Lab staff take the centrifuge's rotor off for cleaning, and a single nut has to clamp it and also free it. The rotor sits on a tapered shaft and tends to stick there. The nut stays in the rotor, held by a threaded ring above it.

Heights are up from the rotor's seat face, where the nut presses:

- Shaft: M8 thread, pitch 1.25, standing 8.75 mm above the seat.
- Rotor: a 10 mm hole in the seat and a 22.5 mm bore above it. Nothing may stand above the rotor's top, at 16.
- Retaining ring: underside at 6, bore 14.5 mm.

Users tighten it to 5 N m with an 8 mm hex key. On an M8 thread that gives about 5 / (0.2 x 0.008) = 3,100 N, and freeing the rotor may take as much. It is autoclaved at 121 °C with the rotor. 2,000 a year.

One flange does both jobs. Tightened, its underside presses the rotor onto the taper. Unscrewed, the nut rises 3 mm until the flange's top meets the retaining ring, and then jacks the rotor off, with 5.75 mm of thread still engaged.

The flange is 21 mm across, so it fits the 22.5 mm bore and cannot pass the ring's 14.5 mm hole. On the seat it presses with a mild 3,100 / 268 mm² = 12 MPa. Jacking shears its 3 mm at the body with 3,100 / (π x 14 x 3) = 23 MPa.

The 14 mm body passes the ring with 0.25 mm all round and ends level with the rotor's top. Its M8 thread is 10 mm deep and takes all 8.75 mm of the shaft's. Above that is a 6 mm deep socket, 8.1 mm across flats for the key.

Stainless steel 303 stands the autoclave and cuts easily. It is turned, and the socket broached.

The model, in FreeCAD:

```python
"""Clamping nut. Its flange clamps the rotor, and jacks it off the cone against the retaining ring"""

import math

import FreeCAD as App
import Part
from FreeCAD import Vector

NUT_SEAT = -16
NUT_THREAD = 8
NUT_D = 14
NUT_FLANGE = (21, 3)
NUT_SOCKET = 8.1
SOCKET_H = 6

nut = Part.makeCylinder(NUT_D / 2, -NUT_SEAT)
nut = nut.fuse(Part.makeCylinder(NUT_FLANGE[0] / 2, NUT_FLANGE[1])).removeSplitter()
top_edges = [e for e in nut.Edges if abs(e.CenterOfMass.z + NUT_SEAT) < 0.01]
nut = nut.makeChamfer(0.5, top_edges)
nut = nut.cut(Part.makeCylinder(NUT_THREAD / 2, -NUT_SEAT - SOCKET_H))

socket_r = NUT_SOCKET / 2 / math.cos(math.pi / 6)  # to the corners
corners = [
    Vector(
        socket_r * math.cos(i * math.pi / 3),
        socket_r * math.sin(i * math.pi / 3),
        -NUT_SEAT - SOCKET_H,
    )
    for i in range(6)
]
socket = Part.Face(Part.makePolygon(corners + corners[:1])).extrude(Vector(0, 0, SOCKET_H))
nut = nut.cut(socket)

result = nut
Part.show(result)
```
